Fitters reach a cable clip inside a robot's forearm through a 74 x 92 mm opening with 16 mm corners, and it needs a lid. From the opening's centre, the flat seat round it reaches about 69 mm up and 70 mm down. To the rear it ends at a step 4 mm high, 61 mm away; to the front, the next cover begins at 63 mm. The lid should lie level with the arm beyond the step. It carries no load, only keeps dust and fingers out, and must come off quickly with a hand tool that leaves nothing standing proud. We build 120 robots a year, one lid each.

A lid that carries nothing can be a flat plate. I take 4 mm 5052-H32, since the step is 4 mm high and the lid then lies level with the arm. It is 121 mm long and 135 to 137 mm high, following the arm's slight taper, with 1 mm of gap at the step and 2 mm at the next cover.

Two countersunk M4 screws, one on each side of the opening and 98 mm apart, are enough and quick to undo. They stand 12 mm from the opening's edges, where the seat has metal for their threads. The sheet is thick enough to sink their heads fully. The outline is laser-cut, the holes are countersunk, and tumbling breaks the edges before paint.

The model, in OpenSCAD:

```openscad
// Service cover. x runs forward along the forearm and y up, both from the elbow's axis,
// so the opening's centre is at (743, 28). The lid lies on its seat at z = 0.

$fn = 96;
eps = 0.01;

CLEARANCE = 4.5;  // hole for an M4 screw
SUNK_HEAD = 2.24;  // a countersunk head, in thread diameters
COVER = 4;
COVER_START = 682;
COVER_SEAM = 805;

// Corners of the outline: x, y, radius
SERVICE_COVER = [
    [COVER_START + 4, -36, 3],
    [COVER_SEAM - 4, -38, 3],
    [COVER_SEAM - 4, 93, 3],
    [COVER_START + 4, 93, 3]
];

SCREW_SIZE = 4;
SCREW_PLACES = [[694, 24], [792, 24]];

module outline(corners) {
    hull()
        for (c = corners)
            translate([c[0], c[1]])
                circle(r = c[2]);
}

// A countersunk through hole, from a face at z = thick down to z = 0.
module sunk_hole(d, lead, thick) {
    rotate_extrude()
        polygon([
            [0, -eps],
            [d / 2, -eps],
            [d / 2, thick - lead],
            [d / 2 + lead + eps, thick + eps],
            [0, thick + eps]
        ]);
}

// Its edges are broken by tumbling.
module cover(corners, places, thick = COVER) {
    lead = (SUNK_HEAD * SCREW_SIZE - CLEARANCE) / 2 + 0.02;
    difference() {
        linear_extrude(height = thick)
            outline(corners);
        for (at = places)
            translate(at)
                sunk_hole(CLEARANCE, lead, thick);
    }
}

cover(SERVICE_COVER, SCREW_PLACES);
```
